A guide station in a water-channel gantry stands between two upright posts, and the gantry has two such stations. Each post fills the 900 mm between a lower and an upper beam, both 45 mm wide with a 10.2 mm slot along the middle, and its place along them is set at assembly. Cross members 45 mm square, with an M12 thread in their ends, meet its inner face 22.5 mm from the foot and 22.5 mm from the head. The lower one pushes with up to 124 N along the flow, and with up to 720 N downward when the moving part drops. Four posts are needed a year, for a damp hall.

The loads hardly bend the post: 124 N × 22.5 mm above the foot is under 3 N m, and the drop, 22.5 mm off the post's axis, adds 16 N m. Together, and with the 720 N of thrust, that is under 5 MPa in the skins. A slotted 45 × 45 mm aluminium profile matches the beams' width and the cross members, and needs only sawing to 900 mm and two drilled cross holes.

Its cores stay untapped. A bolt through the beam would fix the post's place by a drilled hole, while brackets in the slots let it slide along the beam until the guide is in line. Each cross member is held by a bolt whose head sits in the post's slot, so friction carries the drop: at 0.2, the bolt must pull with 3.6 kN. An 8 mm hole runs through the post at 22.5 mm from each end, so that a key reaches that head from outside. The remaining slots take the bracket nuts.

The model, in FreeCAD:

```python
"""Inner post. z runs along it from its mid-length, so the foot is at z = -450 and the head at z = 450; the cross members meet it along y."""

import FreeCAD as App
import Part
from FreeCAD import Vector

TAP_DRILL = {3: 2.5, 4: 3.3, 5: 4.2, 6: 5, 8: 6.8, 10: 8.5, 12: 10.2}
MODULE, PROFILE_R, PROFILE_WALL, PROFILE_WEB = 45, 3, 2, 1.7
HALF = MODULE / 2
SLOT_MOUTH, SLOT_LIP, SLOT_WIDE, SLOT_DEEP = 10.2, 4.5, 20, 14.5
CORE_THREAD, NARROW_ACCESS_D = 12, 8
POST_LONG = 900
FOOT = -POST_LONG / 2
Y, Z = Vector(0, 1, 0), Vector(0, 0, 1)


def both_sides(half):
    return half + [(-x, y) for x, y in reversed(half)]


def rounded_bar(size, radius, x=0, y=0):
    """A square bar as long as the post, centred on x, y, with its long edges rounded."""
    bar = Part.makeBox(size, size, POST_LONG, Vector(x - size / 2, y - size / 2, FOOT))
    return bar.makeFillet(radius, [e for e in bar.Edges if e.BoundBox.ZLength > POST_LONG / 2])


# 45 x 45 (one cell)
skin, floor, lip = HALF - PROFILE_WALL, HALF - SLOT_DEEP, HALF - SLOT_LIP
mouth, side = SLOT_MOUTH / 2, SLOT_WIDE / 2
slot = both_sides([(floor - PROFILE_WEB, floor), (side, side + PROFILE_WEB), (side, skin), (mouth + PROFILE_WALL, skin),
                   (mouth + PROFILE_WALL, lip), (mouth, lip), (mouth, HALF)])
void = skin - side - PROFILE_WEB

outline = Part.makePolygon([Vector(x, y, FOOT) for x, y in slot + slot[:1]])
groove = Part.Face(outline).extrude(Z * POST_LONG)
cuts = [groove.rotated(Vector(0, 0, 0), Z, turn) for turn in (0, 90, 180, 270)]

cuts.append(Part.makeCylinder(TAP_DRILL[CORE_THREAD] / 2, POST_LONG, Vector(0, 0, FOOT)))

middle = skin - void / 2
cuts += [rounded_bar(void, PROFILE_R - PROFILE_WALL, x, y) for x in (-middle, middle) for y in (-middle, middle)]

post = rounded_bar(MODULE, PROFILE_R).cut(cuts)

down = (HALF - POST_LONG / 2, POST_LONG / 2 - HALF)
result = post.cut([Part.makeCylinder(NARROW_ACCESS_D / 2, MODULE, Vector(0, -HALF, z), Y) for z in down])
Part.show(result)
```
